Joins two drive modules at the hip of a humanoid robot: one pitches the trunk, the other rolls it.

- Datum: pitch axis = x, robot's middle x = 0, forward = −y, up = z.
- Pitch drive: 104 mm flange, rear face at x = 35.5. An 89 mm barrel runs inward from it, then an 85 mm body to x = −38 and a 68 mm cap to −53.
- Roll drive: axis along y at z = 106. The same flange has its rear face at y = −14; the same barrel and body run back to y = 59, and the cap to 72.
- Each flange is 10 mm thick and held by eight M4 x 20 screws on a 96.5 mm circle.
- Covers: M3 screws at (±52, −7, 72) from the sides and (±26, 40, 55) from behind.
- Room: between thigh plates 140 mm apart.
- Load: up to 229 N m about either axis.
- 100 a year, indoor use.

The two drives cross at right angles, with only 106 − 85 = 21 mm between their bodies. Whatever joins them must pass through that gap.

I use two rings, each 14 mm thick and bored 89 mm to centre a barrel, on a common slab. The slab is 15 mm thick, from z = 45.5 to 60.5, which leaves about 3 mm to each body. It is 54 mm deep. It hands the full 229 N m of roll to the thinner pitch ring, which bends there at 229,000 / (54 × 14² / 6) = 130 MPa. Just below, the bore splits that ring into two legs. The drive's stiff flange takes the moment off them between the upper two pairs of its screws, at z = 44.6 and 18.5. At z = 34 the legs are only 20 mm wide together and still carry 229 × 15.5 / 26.1 = 136 N m, so they bend at 136,000 / (20 × 14² / 6) = 208 MPa. That is the worst spot, and still within 7075-T6. Each screw of a pair pulls 229,000 / 26.1 / 2 = 4,400 N for it, about half of what an M4 of class 12.9 bears.

One milled piece keeps both axes square without a bolted joint in the gap. At 100 a year it can be hogged from solid: from front and back first, then the pitch ring from the side. The deep inner corners have radii of 8.5 mm or more, so a stout cutter reaches them.

The flange screws and the covers' M3 screws go into threads in the block itself, so there are no nuts to reach behind the drives.

CAD program (CadQuery, mm):

```python
"""Hip block. Two crossed rings on a slab: one for the hip module's flange, one for the roll module's."""

import math
import cadquery as cq

PITCH = {3: 0.5, 4: 0.7}
LEAD_IN = 0.4  # chamfer on seats and spigots
HIP_RISE = 106
BARREL = 89
FLANGE = (104, 26, 36)  # outside, from, to
MOUNT = (96.5, 8, 4, 20)  # bolt circle, count, thread, screw length
OUTPUT_X = 71.5  # output faces of ankle, knee and hip
ROLL_Y, HIP_RING_T, SLAB = -50, 14, (45.5, 60.5, 40)  # slab: from z, to z, to y


def tapped(places, m, bite):
    """The holes that the screws bite in: blind, with the tap drill going further."""
    depth = math.ceil(2 * (bite + 1.5 * PITCH[m])) / 2
    threads = places.circle(m / 2).extrude(-depth)
    return threads.union(places.circle((m - PITCH[m]) / 2).extrude(-depth - 2 * PITCH[m]))


def seat(d, depth, edge=LEAD_IN):
    """A round seat with its lead-in, sunk below the XY plane."""
    points = [(0, 0), (d / 2 + edge, 0), (d / 2, -edge), (d / 2, -depth), (0, -depth)]
    return cq.Workplane("XZ").polyline(points).close().revolve(360, (0, 0), (0, 1))


radius, (z0, z1, back) = FLANGE[0] / 2, SLAB
x1, y0 = OUTPUT_X - FLANGE[2], ROLL_Y + FLANGE[2]
x0 = x1 - HIP_RING_T

slab = (
    cq.Workplane("XZ", origin=(0, back, 0))
    .polyline([(-radius, z0), (x0, z0), (x0, z0 - 15), (x1, z0 - 15), (x1, z1), (-radius, z1)])
    .close()
    .extrude(back - y0)
    .edges(cq.selectors.NearestToPointSelector((x0, (y0 + back) / 2, z0)))
    .fillet(10.5)
)

# corners of the hip ring: y, z, radius
corners = [
    (-radius, -radius, radius - 0.5),
    (radius, -radius, radius - 0.5),
    (radius, 16, 20),
    (back, 34, 8.5),
    (back, z1, 0),
    (y0, z1, 0),
    (y0, z0 + 4.5, 8.5),
    (-radius + 19, z0 - 5.5, 30),
    (-radius, 14, 30),
]
hip_ring = (
    cq.Workplane("YZ", origin=(x0, 0, 0))
    .polyline([(y, z) for y, z, _ in corners])
    .close()
    .extrude(HIP_RING_T)
)
for y, z, r in corners:
    if r:
        corner = cq.selectors.NearestToPointSelector((x0 + HIP_RING_T / 2, y, z))
        hip_ring = hip_ring.edges(corner).fillet(r)

roll_ring = (
    cq.Workplane("XZ", origin=(0, y0 + HIP_RING_T, 0))
    .polyline([(-radius, radius + 2), (radius, radius + 2), (radius, HIP_RISE + radius), (-radius, HIP_RISE + radius)])
    .close()
    .extrude(HIP_RING_T)
    .edges("|Y and >Z")
    .fillet(radius - 0.5)
)

# a module's seat and the threads for its flange
pcd, count, m, length = MOUNT
mount_places = cq.Workplane("XY").polarArray(pcd / 2, 180 / count, 360, count)
module = seat(BARREL, HIP_RING_T + 11).union(tapped(mount_places, m, length - (FLANGE[2] - FLANGE[1])))

front_screws = tapped(cq.Workplane("YZ", origin=(radius, -7, 72)).pushPoints([(0, 0)]), 3, 7)
back_screws = tapped(cq.Workplane("ZX", origin=(0, back, 55)).pushPoints([(0, -26), (0, 26)]), 3, 7)

hip = (
    slab.union(hip_ring)
    .union(roll_ring)
    .cut(module.rotate((0, 0, 0), (0, 1, 0), 90).translate((x1, 0, 0)))
    .cut(module.rotate((0, 0, 0), (1, 0, 0), 90).translate((0, y0, HIP_RISE)))
    .cut(front_screws)
    .cut(front_screws.mirror("YZ"))
    .cut(back_screws)
)

result = hip
```
